- Function: hold a hoist's drive pawl against the ratchet, or clear of it, depending on where a reverse lever stands. Both turn on one shaft.
- Along the shaft, the lever's face is at z = 6 and the pawl's back at z = 19.5. Between them is a sleeve of 16.8 mm diameter.
- The pawl has a 1.9 mm hole, 13.4 mm from the axis at -23°. The lever has one at the same radius at -65°. Both run parallel to the shaft; the pawl is 10 mm thick and the lever 8 mm.
- These angles are with the pawl held against the ratchet. From there the lever swings 40° clockwise, seen from +z, to change over. The pawl opens by 10° in the same sense.
- The pawl's own weight turns it with up to 25 N mm, and the spring must beat that in both settings.
- The lever's detent holds at least 200 N mm; stay well under it.
- Outdoors; 5,000 a year.

One torsion spring can work both ways if its neutral point lies in the middle of the changeover.

- **Preload:** 15°, in the sense that opens the coil. The model shows the spring as fitted, with the pawl against the ratchet and the legs 41° apart. It must be bent with them 56° apart, or nothing presses the pawl in. Changing over moves the legs by 40 - 10 = 30° relative to each other, so the spring ends 15° wound the other way.
- **Coil:** 1.6 mm wire, nearly four turns at 19.8 mm mean diameter, about 4.8 N mm per degree. That gives 72 N mm at rest in either setting, nearly three times the pawl's weight moment.
- **Greatest wind:** 25°, when the pawl moves 10° against the spring. That is 120 N mm, under the detent's 200, and 120 / 0.40 = 300 MPa, low for spring wire.
- **Fit:** the bore is 18.2 mm, 0.7 mm a side over the sleeve, so it stays free when wound. The coil is about 10 mm long in the 13.5 mm gap.
- **Legs:** bent parallel to the shaft at 3.6 mm radius, reaching over 5 mm into each hole.

It is bent from spring steel wire and phosphated.

The model, in CadQuery:

```python
"""Drive pawl spring, as fitted with the pawl against the ratchet. Free, its legs stand 15° further apart."""

import math
import cadquery as cq

RATCHET_BACK = 17
PAWL_BACK = RATCHET_BACK + 2.5
COIL_D = 1.6
WIRE_R = 3.6
WIRE_LEG = 4.5
COIL_R = 9.9
COIL_TURNS = 4
COIL_PITCH = 2.2
COIL_ARM = 5.5
COIL_START, COIL_Z = -66, PAWL_BACK - 2.8  # where the coil leaves the pawl's leg
THUMB_ANGLE = -65


def polar(r, angle, about=(0, 0)):
    return about[0] + r * math.cos(math.radians(angle)), about[1] + r * math.sin(math.radians(angle))


def leg_points(angle, z, side):
    """Centre line from the coil's end to the wire's tip: arm, bend and leg. Side: -1 up, 1 down."""
    bend = WIRE_R * math.sqrt(0.5)
    moves = [(0, 0), (COIL_ARM, 0), (COIL_ARM + bend, WIRE_R - bend),
             (COIL_ARM + WIRE_R, WIRE_R), (COIL_ARM + WIRE_R, WIRE_R + WIRE_LEG)]
    return [cq.Vector(*polar(side * out, angle - 90, polar(COIL_R, angle)), z - side * along) for out, along in moves]


def leg_edges(points):
    a, b, c, d, e = points
    return [cq.Edge.makeLine(a, b), cq.Edge.makeThreePointArc(b, c, d), cq.Edge.makeLine(d, e)]


def coil_edges(size):
    # coils, eighth by eighth; they run out level at both ends
    steps = math.ceil(size / 45)
    turns = [size * k / steps for k in range(steps + 1)]
    points = [cq.Vector(*polar(COIL_R, COIL_START - a), COIL_Z - COIL_PITCH * a / 360) for a in turns]
    slope = COIL_PITCH / (2 * math.pi * COIL_R)
    ways = [cq.Vector(*polar(1, COIL_START - a - 90), -slope if 0 < a < size else 0) for a in turns]
    return [
        cq.Edge.makeSpline(points[k:k + 2], tangents=ways[k:k + 2],
                           parameters=[0, COIL_R * math.radians(size / steps)], scale=False)
        for k in range(steps)
    ]


COIL_WRAP = round(360 * COIL_TURNS + COIL_START - THUMB_ANGLE - math.degrees(math.atan2(COIL_ARM + WIRE_R, COIL_R)))  # its last leg stands in the lever's hole

pawl_leg = leg_points(COIL_START, COIL_Z, -1)[::-1]
thumb_leg = leg_points(COIL_START - COIL_WRAP, COIL_Z - COIL_PITCH * COIL_WRAP / 360, 1)
path = cq.Wire.assembleEdges(leg_edges(pawl_leg) + coil_edges(COIL_WRAP) + leg_edges(thumb_leg))

result = (
    cq.Workplane("XY", origin=pawl_leg[0].toTuple())
    .circle(COIL_D / 2)
    .sweep(path, transition="transformed")
)
```
